At the tail of a quadcopter two antennas need a mount that gives way in a crash and also guards the tail. It sits between two plates, at z = 15.5 and 35.5 mm above the floor, on hexagonal posts 5 mm across flats at x = ±15.9, y = 79 mm from the craft's centre. The posts may stand at any angle of turn. Between them the upper plate, 2 mm thick, is cut back to y = 73.7 in a notch 8 mm wide there and 21 mm wide at y = 83. The lower plate ends at y = 82.8, with a notch about 9 mm wide in the middle of that edge. The video antenna has a 3.7 mm round stem whose axis passes through y = 81.5, z = 34.7 on the centre line and rises 41 degrees toward the tail. It must stay in during flight but pull out by hand. The radio's T-shaped antenna lies across the craft at z = 24.5, behind the posts, and has a flat stem of 4 x 3 mm pointing forward. 2,000 are needed a year, for outdoor use.

Bending without breaking and gripping by stretch both point to TPU. I mould guard, tube and leg as one piece.

Two round eyes, 5.5 mm in bore and 10 mm long, stretch over the posts' 5.8 mm corners, however the hexagons stand. A leg reaches down to the lower of the two plates while the guard lies under the upper one, so the holder can't slide or tip.

The tube is 6.4 mm outside. Only about 5 mm of its bore, at the bottom, is tight, at 3.6 mm on the 3.7 mm stem. Above that it opens from 3.8 to about 4.1 mm, so the antenna is held but comes out by hand. A web under the tube props it.

The radio antenna's stem pushes into a window in the leg, 0.3 mm smaller each way than the stem. The bore needs a loose core, which a blade steadies through a 1 mm slit along the tube's top, and the window needs a slide.

The part in build123d (millimetres):

```python
"""Antenna holder. Tail guard and antenna tube in one; its origin lies on the tube's axis."""

import math
from build123d import *

SKID_H = 8
ARM_T = 5.5
UPPER_T = 2
BAY_H = 20
ARM_Z = SKID_H
UPPER_Z = ARM_Z + ARM_T
BAY_Z = UPPER_Z + UPPER_T
TOP_Z = BAY_Z + BAY_H
SHORT_POSTS = [(14.9, 31.7), (15.9, 79)]
DRAFT, SHUT_OFF = 1, 5
HOLDER_EDGE = [(0, 73.5, 0), (11, 73.5, 4), (19.8, 75.2, 2.5), (19.8, 81.8, 2.5), (3.8, 88.6, 1), (0, 88.6, 0)]
HOLDER_SCOOP, SCOOP_DEPTH = [(0, 74.7, 0), (9, 74.7, 0.8), (9, 77.6, 0.8), (0, 81.3, 0)], 2
HOLDER_T, TUBE_D, TUBE_FROM, TUBE_TO, MOUTH_SLANT, SLIT_W, SLIT_FROM = 4, 6.4, -6, 25.2, 30, 1, 1.5
TUBE_BORE, MOUTH_BORE, BAND_BORE, BAND_TO = 3.8, 4.2, 3.6, 0.5  # only the band, the bore's lowest 5 mm, grips the stem
EYE_D, EYE_BORE, EYE_L = 7.4, 5.5, 10  # round, so that they stretch over the standoffs however these stand
LEG_Y, LEG_T, LEG_HEAD_W, LEG_FOOT_W = 81, 4, 26, 16
ANTENNA_Y, ANTENNA_Z, ANTENNA_RISE = 81.5, 34.7, 41
DIPOLE_Z = 24.5
DIPOLE_STEM = (4, 3)
DIPOLE_GRIP = 0.3
UP = (Align.CENTER, Align.CENTER, Align.MIN)
DOWN = (Align.CENTER, Align.CENTER, Align.MAX)


def tan(degrees):
    return math.tan(math.radians(degrees))


def polar(radius, degrees):
    return radius * math.cos(math.radians(degrees)), radius * math.sin(math.radians(degrees))


def both_sides(points):
    """Each point, and its twin across the centre line."""
    return [(side * x, y) for x, y in points for side in (1, -1)]


def other_side(corners):
    return [(-x, y, r) for x, y, r in reversed(corners)]


def whole(half):
    """A half outline that starts and ends on the centre line, completed."""
    return [c for c in half if c[0] or c[2]] + other_side([c for c in half if c[0]])


def outline(corners):
    """A face through the corners, each rounded by its own radius."""
    points = [Vector(x, y) for x, y, _ in corners]
    edges, ends = [], []
    for k, (point, (_, _, radius)) in enumerate(zip(points, corners)):
        back, ahead = (points[k - 1] - point).normalized(), (points[(k + 1) % len(points)] - point).normalized()
        half = math.acos(back.dot(ahead)) / 2
        run = radius / math.tan(half)
        ends.append((point + back * run, point + ahead * run))
        if radius:
            edges.append(Edge.make_three_point_arc(ends[-1][0], point + (back + ahead).normalized() * (radius / math.sin(half) - radius), ends[-1][1]))
    for k in range(len(points)):
        start, end = ends[k - 1][1], ends[k][0]
        assert (end - start).dot(points[k] - points[k - 1]) > 0, f"the radii at {corners[k - 1]} and {corners[k]} overlap"
        edges.append(Edge.make_line(start, end))
    face = Face(Wire(edges))
    return face if face.normal_at().Z > 0 else -face


def section(points):
    """Half the section of a round piece, as (radius, z), to revolve about z."""
    return Plane.XZ * Face(Wire.make_polygon(points))


ANTENNA_PLANE = Plane((0, ANTENNA_Y, ANTENNA_Z), x_dir=(1, 0, 0), z_dir=(0, *polar(1, ANTENNA_RISE)))


def tube_axis_z(y):
    return ANTENNA_Z + (y - ANTENNA_Y) * tan(ANTENNA_RISE)


def gusset_back():
    """The foot and the head (y, z) of the sloping face behind the web that carries the tube."""
    foot = HOLDER_EDGE[-1][1]
    head = foot + (tube_axis_z(foot) - TOP_Z) * tan(SHUT_OFF)
    return (foot, TOP_Z), (head, tube_axis_z(head))


MOUTH_PLANE = Plane(ANTENNA_PLANE.offset(TUBE_TO).origin, x_dir=(1, 0, 0), z_dir=(0, *polar(1, ANTENNA_RISE + MOUTH_SLANT)))
REAR_POSTS = both_sides(SHORT_POSTS[1:])
HOLDER_AT = Pos(ANTENNA_PLANE.origin)


def holder_scoop():
    with BuildPart() as scoop:
        extrude(-(Pos(0, 0, TOP_Z) * outline(whole(HOLDER_SCOOP))), SCOOP_DEPTH, taper=SHUT_OFF)
    return scoop.part


def holder_body():
    """The holder before its bore and the window for the receiver's antenna. Its leg stands on the lower of the two plates, so that they shut it in."""
    under = TOP_Z - HOLDER_T
    with BuildPart() as tube:
        with Locations(ANTENNA_PLANE.offset(TUBE_FROM)):
            Cylinder(TUBE_D / 2, TUBE_TO - TUBE_FROM + TUBE_D, align=UP)
        split(bisect_by=Plane.XY.offset(TOP_Z - SCOOP_DEPTH - 0.2))
        split(bisect_by=MOUTH_PLANE, keep=Keep.BOTTOM)
    with BuildPart() as holder:
        extrude(-(Pos(0, 0, TOP_Z) * outline(whole(HOLDER_EDGE))), HOLDER_T, taper=DRAFT)
        add(holder_scoop(), mode=Mode.SUBTRACT)
        add(tube.part)
        foot, head = gusset_back()
        web = [(ANTENNA_Y + (TOP_Z - ANTENNA_Z) / tan(ANTENNA_RISE), TOP_Z, 0), (*foot, 0), (*head, 0)]
        extrude(Plane.YZ * outline(web), TUBE_D / 2 - 0.02, both=True)
        with Locations(ANTENNA_PLANE.offset(SLIT_FROM)):
            Box(SLIT_W, TUBE_D, TUBE_TO, align=(Align.CENTER, Align.MAX, Align.MIN), mode=Mode.SUBTRACT)
        with Locations([(x, y, under) for x, y in REAR_POSTS]):
            Cone(EYE_D / 2 - (EYE_L - HOLDER_T) * tan(DRAFT), EYE_D / 2, EYE_L - HOLDER_T, align=DOWN)
        for z, width in ((under, LEG_HEAD_W), (BAY_Z, LEG_FOOT_W)):
            with BuildSketch(Plane.XY.offset(z)):
                with Locations((0, LEG_Y)):
                    RectangleRounded(width, LEG_T - 2 * (under - z) * tan(DRAFT), 1)
        loft()
        with Locations([(x, y, TOP_Z) for x, y in REAR_POSTS]):
            Cylinder(EYE_BORE / 2, EYE_L, align=DOWN, mode=Mode.SUBTRACT)
    return holder.part


def tube_bore():
    start, end = TUBE_FROM - TUBE_D / 3, TUBE_TO + TUBE_D
    bore = [(0, start), (BAND_BORE / 2, start), (BAND_BORE / 2, BAND_TO), (TUBE_BORE / 2, BAND_TO + 1), (MOUTH_BORE / 2, end), (0, end)]
    return ANTENNA_PLANE * Solid.revolve(section(bore), 360, Axis.Z)


def dipole_window(length=2 * LEG_T):
    with BuildPart() as window:
        with BuildSketch(Plane.XZ.offset(LEG_T - LEG_Y)):
            with Locations((0, DIPOLE_Z)):
                RectangleRounded(*[size - DIPOLE_GRIP for size in DIPOLE_STEM], 0.5)
        extrude(amount=-length)
    return window.part


body, hollows = holder_body(), [tube_bore(), dipole_window()]
with BuildPart() as holder:
    with Locations(HOLDER_AT.inverse()):
        add(body)
        add(hollows, mode=Mode.SUBTRACT)

result = holder.part
```
